Two optical barrels lie side by side in the cast body of a fibre transceiver, and one piece must hold both down. Origin midway between the barrels' axes; mm, y forward.
- Barrels: collars 4.0 in diameter at x ±3.125, from y -1.65 to +1.75, resting in cradles below.
- Body: a round post, 1.85 in diameter at its foot, rises at the origin. Its end is upset into a head 2.9 wide and 0.9 high, which must stay below 4.05.
- Room: 11.1 wide; the tail of a rocking lever reaches back to y +1.85.
- Load: the head's clamping force, shared equally. The plugs' thrust goes into the body elsewhere.
- The piece may touch nothing but collars and post.
- 0 to 70 °C; 500,000 a year.

Equal pressure on two collars from one central post suggests a saddle. Each side has a hollow of the collar's own 4.0 mm diameter, so the load spreads over an arc and does not dent the barrel along a line.

The underside stops 1.2 mm above the axes. It therefore never reaches the body, and all the clamping force goes into the collars. The top lies at 3.05 mm, which leaves 1.05 mm of metal over each collar and puts the post's head at 3.95 mm, under the limit.

The saddle is 10.8 mm wide and 2.9 mm long, inside the collars' length and clear of the lever. A 1.9 mm hole passes the post.

It is die cast in zinc and nickel plated. Hollows and hole all lie along the mould's pull, so a simple two-part die makes it without slides. The outer corners are rounded to 0.2 mm.

The model, in FreeCAD:

```python
"""Optics retainer. A saddle that bears only on the two collars; origin between the optical axes."""

import FreeCAD as App
import Part
from FreeCAD import Vector

PORT_X = 6.25 / 2
AXIS_Z = 4.15
FIT = 0.05
EDGE_R = 0.2
BLOCK_Y = 39.8
SADDLE_Y, SADDLE_X, SADDLE_Z = (BLOCK_Y, 42.7), 5.4, 7.2  # the optics retainer
RIVET_D = 1.8
COLLAR_D = 4

width = SADDLE_Y[1] - SADDLE_Y[0]
bottom = 0.3 * COLLAR_D
top = SADDLE_Z - AXIS_Z

collars = [
    Part.makeCylinder(COLLAR_D / 2, 2 * width, Vector(x, -width, 0), Vector(0, 1, 0))
    for x in (-PORT_X, PORT_X)
]

retainer = Part.makeBox(2 * SADDLE_X, width, top - bottom, Vector(-SADDLE_X, -width / 2, bottom))
long_edges = [e for e in retainer.Edges if e.BoundBox.YLength > width / 2]
retainer = retainer.makeFillet(EDGE_R, long_edges)

rivet_hole = Part.makeCylinder(RIVET_D / 2 + FIT, top, Vector(0, 0, bottom - 1))
rivet_hole = rivet_hole.fuse(
    Part.makeCylinder(RIVET_D / 2 + FIT, top, Vector(0, 0, bottom))
).removeSplitter()
retainer = retainer.cut(collars + [rivet_hole])

result = retainer
Part.show(result)
```
